Design the shaft that joins a robot's arm to its shoulder drive. z = 0 is its inner end, and z grows toward the arm.

- Clutch hub: 15 mm bore, on z = 0 to 15, with a set screw.
- Switch vane: z = 15 to 17; it must not turn on the shaft.
- Encoder: 15 mm bore, z = 27.5 to 38.
- Two 6002 bearings with a spacer: z = 43 to 83, pushed on from the inner end; inner rings 20.4 mm outside.
- Bearing housing: ends at z = 97, with stop-screw heads to z = 103.
- Arm: bolts to a face at z = 114 with four M5 at 45° on a 40 mm circle. An M6 stop screw turns with the arm at radius 18.5, opposite the clutch's set screw; its head points to the housing, at z = 99 to 105, and meets the stop screws there.
- A 3 mm cable enters from the arm through an M10x1 gland, and leaves sideways between vane and encoder, through a pressed-in rubber sleeve, 8 mm outside.

It carries 52 N m of bending from a pull on the hand, and 6 N m of torque. Dry indoor use; 40 a year.

The shaft must be hollow for the cable, yet carry 52 N m at a 15 mm bearing seat. With an 8 mm bore the section modulus is 304 mm³, so the stress is 170 MPa, about half the yield of C45. Aluminium would leave less margin there, so it is turned steel, blackened.

The seat is 15.01 mm for a light press. The inner end is 14.98, so the bearings slide on freely until they reach it. They rest against a 19.5 mm collar, which stays inside the inner ring's edge, and a circlip in a 14.3 mm groove holds them.

A flat 6 mm from the axis serves the clutch's screw and the vane. It is 17 mm long, and its end step locates the vane. The cable leaves by a 7.8 mm hole at z = 23, on the side away from the flat.

The 52 mm flange is 9 mm thick, for the M5 and M6 threads and 8 mm of gland thread.

The model, in build123d:

```python
"""Shoulder spindle."""

import math
from build123d import *

ARM_Y = 250
PITCH = {2.5: 0.45, 3: 0.5, 4: 0.7, 5: 0.8, 6: 1, 8: 1.25, 10: 1.5}
SEAT_GRIP = 0.01  # bearing seats are k5 on the spindles and M7 in the housings
BEARING_BRACKET_T = 5
SPINDLE_AT, SPINDLE_D, SPINDLE_BORE, SPINDLE_FLAT, SPINDLE_COLLAR, LEAD_AT = 116, 15, 8, 6, 19.5, 139
VANE_T = 2
HOUSING_AT = 159
HOUSING_L = 54
HOUSING_LIP = (26, 14)
SHOULDER_CIRCLIP = (14.3, 19.5, 1)
FLANGE_D = 52
FLANGE_T = 9
FLANGE_PCD = 40
STOP_R = 18.5
OPTO_SLOT = 22
UPPER_BONE = (50, 40)
FORE_BONE = (30, 50)
UPPER_BONE_BACK, UPPER_BONE_HALF, FORE_BONE_BACK, FORE_BONE_HALF = (size / 2 for size in (*UPPER_BONE, *FORE_BONE))
ARM_GLAND_THREAD = (10, 8, 10, 1)
FLANGE_FACE = ARM_Y - UPPER_BONE_HALF


def ray(turn, rise):
    """The direction turned from X toward Y, and raised toward Z."""
    t, r = math.radians(turn), math.radians(rise)
    return Vector(math.cos(t) * math.cos(r), math.sin(t) * math.cos(r), math.sin(r))


def facing(point, way, across=None):
    """The place at point whose z runs along way."""
    return Location(Plane(point, x_dir=across, z_dir=way))


def circle(pcd, count=4, start=45):
    return [Pos(*(ray(start + 360 * k / count, 0) * (pcd / 2))) for k in range(count)]


def block(x0, x1, y0, y1, z0, z1, mode=Mode.ADD):
    """A box between its corners, in the part being built."""
    return add(Solid.make_box(abs(x1 - x0), abs(y1 - y0), abs(z1 - z0), Plane((min(x0, x1), min(y0, y1), min(z0, z1)))), mode=mode)


def rounds(places, d, z0, z1, mode=Mode.ADD):
    """Cylinders of diameter d from z0 to z1 along the z of each place, in the part being built."""
    return add([Solid.make_cylinder(d / 2, abs(z1 - z0), Plane(p * Pos(0, 0, min(z0, z1)))) for p in places], mode=mode)


def bores(places, d, z0, z1):
    return rounds(places, d, z0, z1, Mode.SUBTRACT)


def turned(profile):
    """The section of a round piece from its (radius, z) corners, to revolve about Z."""
    return Face(Wire.make_polygon([(r, 0, z) for r, z in profile]))


FLANGE_STOP = Pos(0, -STOP_R)


def blind_threads(places, d, thread, drill, pitch=None):
    """Tapped holes that go in against the z of each place, with their tap drill and its point, in the part being built."""
    core = (d - (pitch or PITCH[d])) / 2
    hole = Solid.revolve(turned([(0, 0), (d / 2, 0), (d / 2, -thread), (core, -thread), (core, -drill), (0, -drill - 0.6 * core)]), 360, Axis.Z)
    add([p * hole for p in places], mode=Mode.SUBTRACT)


SHOULDER_SEAT = HOUSING_L - HOUSING_LIP[1]
SPINDLE_L, SPINDLE_GROOVE, SPINDLE_SHOULDER = FLANGE_FACE - SPINDLE_AT, HOUSING_AT - SPINDLE_AT, HOUSING_AT + SHOULDER_SEAT - SPINDLE_AT
VANE_AT = HOUSING_AT - BEARING_BRACKET_T - OPTO_SLOT - VANE_T / 2
SPINDLE_FLAT_L = VANE_AT + VANE_T - SPINDLE_AT
SPINDLE_END_R, SPINDLE_SEAT_R = SPINDLE_D / 2 - 0.01, (SPINDLE_D + SEAT_GRIP) / 2
SHOULDER_SPINDLE_PROFILE = ((SPINDLE_BORE / 2, 0), (SPINDLE_END_R - 0.5, 0), (SPINDLE_END_R, 0.5), (SPINDLE_END_R, SPINDLE_GROOVE - 0.8), (SPINDLE_SEAT_R, SPINDLE_GROOVE - 0.2),
                            (SPINDLE_SEAT_R, SPINDLE_SHOULDER), (SPINDLE_COLLAR / 2, SPINDLE_SHOULDER),
                            (SPINDLE_COLLAR / 2, SPINDLE_L - FLANGE_T), (FLANGE_D / 2 - 0.5, SPINDLE_L - FLANGE_T), (FLANGE_D / 2, SPINDLE_L - FLANGE_T + 0.5),
                            (FLANGE_D / 2, SPINDLE_L - 0.5), (FLANGE_D / 2 - 0.5, SPINDLE_L), (SPINDLE_BORE / 2, SPINDLE_L))
LEAD_HOLE, LEAD_HOLE_D = facing((0, -SPINDLE_D / 2, LEAD_AT - SPINDLE_AT), (0, -1, 0)), 7.8


def circlip_groove(circlip, shaft, at):
    """Cuts the groove whose loaded flank lies the clip's thickness short of at, in the part being built."""
    groove, _, t = circlip
    revolve(turned([(groove / 2, at - t), (shaft, at - t), (shaft, at + 0.1), (groove / 2, at + 0.1)]), Axis.Z, mode=Mode.SUBTRACT)


with BuildPart() as part:
    revolve(turned(SHOULDER_SPINDLE_PROFILE), Axis.Z)
    circlip_groove(SHOULDER_CIRCLIP, SPINDLE_D, SPINDLE_GROOVE)
    block(-10, 10, SPINDLE_FLAT, 10, 0, SPINDLE_FLAT_L, Mode.SUBTRACT)
    bores([LEAD_HOLE], LEAD_HOLE_D, -SPINDLE_D / 2, 1)
    bores(circle(FLANGE_PCD), 5, SPINDLE_L - FLANGE_T, SPINDLE_L)
    bores([FLANGE_STOP], 6, SPINDLE_L - FLANGE_T, SPINDLE_L)
    blind_threads([Pos(0, 0, SPINDLE_L)], *ARM_GLAND_THREAD)

result = part.part
```
